Cover for the shank of a prosthetic knee, against knocks and trousers. Positions are from the knee's axis, with the knee straight.

- Frame inside: two side forks, outer faces 27 mm to each side, 34 mm in radius about the axis and narrowing to 44 wide at 97 below.
- Between them a spine, 44 wide with square edges, 33 ahead and 33 behind at most. It narrows to 28 ahead at 100 below, and to 18.5 each way at the foot. It ends 179 below in a boss of 32 x 39 mm, 2.2 high. A plate of 36 x 43 is screwed against that boss last.
- A charging socket faces backward 70 below; its plug's grip is 12 mm thick.
- The thigh's part of the knee, 43 mm wide, has a lug 33 ahead and 23 below. At 120° of bend its neck and a 40 mm round joint swing down behind the spine.
- The cover goes on from below and must not rattle.
- Five a year, each for one wearer.

The shape is a free, closed sleeve and only five a year are needed, so it is sintered in PA12 with a 2.2 mm wall.

It widens upward from the foot, so it slides on over the frame from below. With the front of the section at 105 below only 30 mm ahead, its inner corners would overlap the spine's front edges by about 0.1 mm near 100 below. So it lies 30.5 mm ahead, which clears them there by about 0.3 mm. The walls run straight from section to section: a smooth curve through them all would swing inward near 162 below and overlap the same edges by about 0.5 mm. At 45 below, where the spine begins to narrow, a straight wall would clear its front by only 0.04 mm if the section at 35 below lay 36 mm ahead. So that one lies 36.5 mm ahead, which leaves about 0.4 mm. The bottom has an opening of 32.3 x 39.3 mm round the boss. The 36 x 43 plate holds it by its rim, so the shell needs no screws of its own. A bottom as thick as the boss is high would have no play, and sintering scatters by about 0.2 mm: too thin, the rim rattles; too thick, it keeps the plate, which carries the lower leg, off the boss. So the bottom is 1.7 mm thick, 0.5 less than the boss is high, and a foam strip 1 mm thick and 2 wide is glued onto it round the opening. The plate seats on the boss and squeezes the strip against the spine, to between 0.3 and 0.7 mm.

Eight round pads inside bear on the forks' outer faces and keep the sides from rattling. If they only just touched, a scatter of 0.3 mm across the forks' 54 mm could leave a gap. So each pad stands 0.3 mm further in, which leaves at least 0.3 mm of squeeze over the two sides together, and its edge is bevelled by 0.5 mm to ride onto the fork. The sides rise in an arc of 32 mm radius over the forks, while the front stops 24 mm below the axis, under the thigh's lug.

At the back a notch 44.6 mm wide lets the neck swing down to 120° and leaves 1.5 mm to the round joint. A 12.5 mm hole admits the charging plug.

CAD program (CadQuery, mm):

```python
"""Knee shell."""

import math
import cadquery as cq


def polar(radius, angle):
    return radius * math.cos(math.radians(angle)), radius * math.sin(math.radians(angle))


KNEE_FLEXION = 120
PRINT_GAP = 0.3
NECK_HALF = 18
FORK_SPAN = (22, 27)
SPINE_FOOT = -179
SPINE_BOSS = (32, 39, 2.2)
BUMPER_T = 3
CHARGE_AT = (-24, -70, 0)
CHARGE_HOLE = 12.5
SHIN_WALL, SHIN_EAR_R, SHIN_RIM = SPINE_BOSS[2], 32, -24
STRIP_ROOM = 0.5  # between the bottom and the spine; a foam strip, 1 thick and 2 wide, is squeezed into it
SHIN_ROWS = [  # height, back, front, half width, corner
    (SPINE_FOOT - SHIN_WALL, -24, 23, 25, 6),
    (-143, -30.5, 26.5, 27.3, 9),
    (-105, -36.5, 30.5, 29.4, 10),
    (-68, -41, 33.5, 29.7, 9),
    (-35, -38.5, 36.5, 29.6, 6),
    (0, -37, 37, 29.6, 5),
    (35, -37, 37, 29.6, 5),
]
PAD_SQUEEZE, PAD_BEVEL = 0.3, 0.5  # the sides spring out by the squeeze as the pads ride onto the forks
SHIN_PAD_D, SHIN_PADS = 8, [(x, y) for x in (-14, 14) for y in (-30, -70)]  # they bear on the forks


FLEXION_STOP = cq.Location((0, 0, 0), (0, 0, 1), KNEE_FLEXION + 90) * cq.Location((0, NECK_HALF, 0))


def on_stop(along, below):
    return (FLEXION_STOP * cq.Location((along, below, 0))).toTuple()[0][:2]


def rounded(width, height, corner):
    return cq.Sketch().rect(width, height).vertices().fillet(corner)


def shin_section(y, back, front, half, corner, inset):
    section = rounded(2 * (half - inset), front - back - 2 * inset, corner - inset)
    return section.moved(cq.Location((0, (back + front) / 2, y)))


def shin_loft(inset):
    # a smooth loft would swing in against the spine between the sections
    return cq.Workplane("ZX").placeSketch(*(shin_section(*row, inset) for row in SHIN_ROWS)).loft(ruled=True)


room_foot = SPINE_FOOT - STRIP_ROOM
room = shin_loft(SHIN_WALL).intersect(
    cq.Workplane("XY").box(120, 60 - room_foot, 80).translate((0, (60 + room_foot) / 2, 0))
)
shell = shin_loft(0).cut(room)

above_rim = (
    cq.Workplane("XY")
    .moveTo(*polar(SHIN_EAR_R, -7))
    .threePointArc((0, SHIN_EAR_R), polar(SHIN_EAR_R, 187))
    .lineTo(-30, SHIN_RIM)
    .lineTo(-60, SHIN_RIM - 20)
    .lineTo(-60, 60)
    .lineTo(60, 60)
    .lineTo(60, SHIN_RIM)
    .lineTo(31, SHIN_RIM)
    .close()
    .extrude(40, both=True)
)
shell = shell.cut(above_rim)

stop_room = (
    cq.Workplane("XY")
    .polyline([on_stop(0, BUMPER_T + 0.5), on_stop(70, BUMPER_T + 0.5), (-70, 0), (0, 0)])
    .close()
    .extrude(FORK_SPAN[0] + PRINT_GAP, both=True)
)
shell = shell.cut(stop_room)

pads = (
    cq.Workplane("XY", origin=(0, 0, FORK_SPAN[1] - PAD_SQUEEZE))
    .pushPoints(SHIN_PADS)
    .circle(SHIN_PAD_D / 2)
    .extrude(SHIN_WALL / 2)
    .faces("<Z")
    .edges()
    .chamfer(PAD_BEVEL)  # the edge toward the fork
)
shell = shell.union(pads).union(pads.mirror("XY"))

# the 36 x 43 plate holds this rim against the spine
boss_hole = (
    cq.Workplane("XZ", origin=(0, SPINE_FOOT, 0))
    .placeSketch(rounded(SPINE_BOSS[0] + PRINT_GAP, SPINE_BOSS[1] + PRINT_GAP, 3))
    .extrude(SHIN_WALL)
)
charge_hole = cq.Workplane("YZ", origin=CHARGE_AT).circle(CHARGE_HOLE / 2).extrude(-30)

result = shell.cut(boss_hole).cut(charge_hole)
```
